Wanted: the wheel axle of a rail-borne glass loader, 120 a year. One design must serve both the driven and the undriven axle.

All positions are from the axle's middle. Three pillow blocks with 40 mm bores sit at 0 and at 1150 mm to each side. The wheels, also bored 40, have their treads at 1230 mm each side; their hubs reach from 1178 to 1265 mm and take a key 12 x 8 x 60. Nothing may stand out beyond the wheels. On the driven axle a hollow-shaft gearmotor sits at 400 mm on one side, with a key 12 x 8 x 110.

A wheel carries up to 14 kN. The drive gives 224 N m, and 360 at its peak. Bearings, gearmotor and wheels must all slide on from the ends. The hall is dry but dusty.

Everything has to slide on from the ends, so the axle is one plain diameter: bright C45 bar of 50 mm, sawn to 2490 mm, with 1 mm chamfers as lead-ins. No turning is needed. It ends 20 mm inside the wheels' outer faces.

The wheel load acts 80 mm outside the end bearing: 14 kN x 80 mm = 1.12 kN m, which bends the 50 mm section by 91 MPa, turning round with each revolution. That is why I choose C45 over mild steel. Plain drawn C45 of this size bears some 230 MPa in rotating bending; the marks of the bearing's grub screws and the rubbing under its slip-fitted ring roughly halve that, to about 120 MPa. A bar to suit the brief's 40 mm bores would bear 178 MPa: overstressed by half, it could crack at an end bearing in time. So I ask the designers of blocks, wheels and gearmotor for bores of 50 mm. This bar doesn't enter smaller ones, so all of them must change together. Blocks of that bore hold the axle 57 mm below the trolley instead of 49, so the wheels must also become 16 mm smaller across, treads and flanges alike; otherwise the whole loader rises by 8 mm: its conveyor then stands too high for the cutting table, and its docking switches miss their cams. On the smaller wheels the loader travels a tenth slower at the same motor speed. The keys become 14 x 9; at the wheels they are 56 long and the hubs 3 mm shorter, to clear the wider bearings. Of the trolley's designer I ask M16 threads 159 mm apart for each block, instead of M12 at 137, and the hole for the gearmotor's torque arm 8 mm lower. With that load at both ends and no middle bearing, the 2300 mm span would bow by 11.5 mm, so the third block is essential.

Keyseats 14 wide and 5.5 deep are milled in one line: 56 mm long at 1210 mm each side, inside the hubs and clear of the bearings, and 110 mm long at 400 mm. The undriven axle keeps the last one empty, which saves a second part. The bar is fitted bright and painted between its hubs afterwards.

The part in FreeCAD (millimetres):

```python
"""Axle."""

import FreeCAD as App
import Part
from FreeCAD import Vector

EAST = Vector(1, 0, 0)
UP = Vector(0, 0, 1)
KEYS = {16: (5, 5, 3), 25: (8, 7, 4), 30: (8, 7, 4), 40: (12, 8, 5), 50: (14, 9, 5.5), 55: (16, 10, 6), 60: (18, 11, 7)}  # DIN 6885: width, height, depth in the shaft
LEAD_IN = 1  # on the ends of shafts
AXLE_D = 50  # a bar of 40 could crack at the end bearings
AXLE_LENGTH = 2490
WHEEL_KEY = 56
WHEEL_KEY_X = 1210
TRAVEL_MOTOR_X = 400
OUTPUT_KEY = 110


def both(size):
    return -size, size


def keyseat(d, length, at=0, z=0, proud=20):
    """DIN 6885 A, in the top of a shaft that lies along x with its axis at height z."""
    width, _, depth = KEYS[d]
    floor = z + d / 2 - depth
    r = width / 2
    x0, x1 = at - length / 2 + r, at + length / 2 - r
    slot = Part.Wire([
        Part.LineSegment(Vector(x0, -r, floor), Vector(x1, -r, floor)).toShape(),
        Part.Arc(Vector(x1, -r, floor), Vector(x1 + r, 0, floor), Vector(x1, r, floor)).toShape(),
        Part.LineSegment(Vector(x1, r, floor), Vector(x0, r, floor)).toShape(),
        Part.Arc(Vector(x0, r, floor), Vector(x0 - r, 0, floor), Vector(x0, -r, floor)).toShape(),
    ])
    return Part.Face(slot).extrude(UP * proud)


def bar_stock(d, length, lead_in=LEAD_IN):
    """Bright round bar along x; it is drawn to h9 and fitted bare, so bought H7 hubs slip on. A shaft in colour is painted once it is in place."""
    r, end = d / 2, length / 2
    profile = Part.makePolygon([
        Vector(-end, 0, 0),
        Vector(end, 0, 0),
        Vector(end, r - lead_in, 0),
        Vector(end - lead_in, r, 0),
        Vector(-end + lead_in, r, 0),
        Vector(-end, r - lead_in, 0),
        Vector(-end, 0, 0),
    ])
    return Part.Face(profile).revolve(Vector(0, 0, 0), EAST, 360)


def make_axle():
    axle = bar_stock(AXLE_D, AXLE_LENGTH)
    for x in both(WHEEL_KEY_X):
        axle = axle.cut(keyseat(AXLE_D, WHEEL_KEY, x))
    return axle.cut(keyseat(AXLE_D, OUTPUT_KEY, TRAVEL_MOTOR_X))


result = make_axle()
Part.show(result)
```
